In a robot's wrist joint, one plate holds the motor shaft's rear bearing and carries brake and electronics. Datum: the housing's ledge, z toward the lid.

- Housing: register Ø50.5, 4 deep below the ledge; ledge out to Ø61; four M2.5 threads at radius 27.5, at 35, 145, 210 and 330°.
- Bearing 15 x 24 x 5, z -1.3 to 3.7, true to the register; 30 N thrust toward the lid.
- Motor end turns, Ø37.6 to 46, reach z -2. A lead lug 9 wide rises at 270°, radius 21 to 28.8.
- A Ø20.5 brake washer turns from z 3.7, a star of radius 21.5 from z 4.9.
- Pillars with M2.5 x 4 studs: radius 26 at 0, 120, 240°; radius 25.5 at 60, 180, 300°.
- Solenoid: Ø5.94 sliding pin at (0, 23), about 13 N sideways; M2 screws at (±7, 23).
- 1,800 a year.

The star turns at z 4.9, so the plate is 4.5 thick, which also holds the pillars' 4 mm studs. It is turned from 6061, then milled, drilled and tapped.

A Ø50.49 pilot, 3.5 deep, centres it with 0.01 of play. The bearing sits against a 0.8 mm lip that takes the thrust; the lip's Ø21.5 bore clears the brake washer. Only 2.5 mm of the seat is a close Ø24 land. The rest is Ø24.03, room for the adhesive that holds the ring.

Between a Ø29 boss and the pilot's thin skirt the underside is cut back to z 0, which leaves 2 mm over the end turns. Several tapped holes would run half in that skirt, so Ø5.5 reliefs remove it there. Alone, these would leave two slivers of skirt, 3.5 tall and only 0.3 mm thick beside the pillar at 60° and 0.5 beside the one at 120°; they would bend or break off over the windings. So one more Ø5.5 relief, midway between each solenoid screw's and that pillar's, joins the two and takes the sliver away. An 11 mm slot, open at the rim, passes the motor leads. The Ø6 hole guides the brake pin.

The part in FreeCAD (millimetres):

```python
"""Bearing plate 14."""

import FreeCAD as App
import Part
from FreeCAD import Vector

CLEAR = {2: 2.2, 2.5: 2.7, 3: 3.2, 4: 4.3, 5: 5.3, 6: 6.6}
LEAD_IN = 0.4
RING_BOND = 0.03
CENTRING = 0.01
PLATE = 4.5
PLATE_LIP = 0.8
PLATE_PILOT = 3.5
PILOT_BREAK = 5.5
LEAD_SLOT = 11
REGISTER_STEP, BEARING_LAND = 0.5, 2.5  # the plate's register is so much wider than the stator; the close land that centres the rear bearing
PIN_D = 6
SOLENOID_SCREWS = 14
LID_ANGLES, POST_ANGLES, PLATE_ANGLES = (0, 120, 240), (60, 180, 300), (35, 145, 210, 330)
BRAKE_ANGLE = 90
LEAD_ANGLE = 270

# The plate is drawn from the housing's ledge, z = 0.
lid_r = 26
bore = 61
gear = 50
ball = (15, 24, 5)
plate_r, post_r = 27.5, 25.5
pin_r = lid_r - 3
register = gear + REGISTER_STEP

ORIGIN, AXIS_Z = Vector(0, 0, 0), Vector(0, 0, 1)


def at_angles(angles, r, z=0):
    return [App.Rotation(AXIS_Z, angle).multVec(Vector(r, 0, z)) for angle in angles]


def outline(*corners):
    """Half section through corners (diameter, z); a third number chamfers that corner."""
    spots, points = [Vector(corner[0] / 2, 0, corner[1]) for corner in corners], []
    for k, (corner, spot) in enumerate(zip(corners, spots)):
        beside = (spots[k - 1], spots[(k + 1) % len(spots)])
        points += [spot + (other - spot).normalize() * corner[2] for other in beside] if len(corner) > 2 else [spot]
    return Part.Face(Part.makePolygon(points + points[:1]))


def bored(shape, places, d, depth):
    for place in places:
        shape = shape.cut(Part.makeCylinder(d / 2, depth, place - Vector(0, 0, depth)))
    return shape


def solenoid_place(z, y=0):
    return App.Rotation(AXIS_Z, BRAKE_ANGLE).multVec(Vector(pin_r, y, z))


def solenoid_screws(z):
    return [solenoid_place(z, side * SOLENOID_SCREWS / 2) for side in (-1, 1)]


def pilot_breaks():
    places = at_angles(LID_ANGLES, lid_r) + at_angles(POST_ANGLES, post_r) + solenoid_screws(0)
    return [place for place in places if place.Length < register / 2 + 1.5]


def pilot_links():
    """Midway between two breaks that would leave a sliver of the pilot, less than 1 mm thick."""
    spots = pilot_breaks()
    return [(a + b) * 0.5 for k, a in enumerate(spots) for b in spots[:k] if (a - b).Length < PILOT_BREAK + 1]


def plate_outline(*trough):
    """The pilot and the land at the bottom of the bore centre the motor shaft. The bore's mouth has room for the bearing's bond."""
    pilot, rim, seat, z_lip = register - CENTRING, bore - 1, ball[1], PLATE - PLATE_LIP
    return outline(
        (seat + RING_BOND, -PLATE_PILOT, LEAD_IN), *trough, (pilot, -PLATE_PILOT, 0.3), (pilot, 0), (rim, 0, 0.3), (rim, PLATE, 0.3), (seat - 2.5, PLATE),
        (seat - 2.5, z_lip), (seat, z_lip), (seat, z_lip - BEARING_LAND), (seat + RING_BOND, z_lip - BEARING_LAND - 0.2))


boss, skirt = ball[1] + 5, gear - 2.4
part = plate_outline((boss, -PLATE_PILOT), (boss, 0), (skirt, 0), (skirt, -PLATE_PILOT)).revolve(ORIGIN, AXIS_Z, 360)
part = bored(part, at_angles(PLATE_ANGLES, plate_r, PLATE), CLEAR[2.5], PLATE)
part = bored(part, at_angles(LID_ANGLES, lid_r, PLATE) + at_angles(POST_ANGLES, post_r, PLATE), 2.5, PLATE + PLATE_PILOT)
part = bored(part, solenoid_screws(PLATE), 2, PLATE + PLATE_PILOT)
part = bored(part, [solenoid_place(PLATE)], PIN_D, PLATE + PLATE_PILOT)
part = bored(part, pilot_breaks(), PILOT_BREAK, PLATE_PILOT)
part = bored(part, pilot_links(), PILOT_BREAK, PLATE_PILOT)

# way out for the motor's leads
slot = Part.makeBox(20, LEAD_SLOT, 2 * PLATE, Vector(gear / 2 + 4 - 10, -LEAD_SLOT / 2, -PLATE))
slot = slot.makeFillet(3, [e for e in slot.Edges if e.BoundBox.ZLength > PLATE])
part = part.cut(slot.rotated(ORIGIN, AXIS_Z, LEAD_ANGLE))

result = part.removeSplitter()
Part.show(result)
```
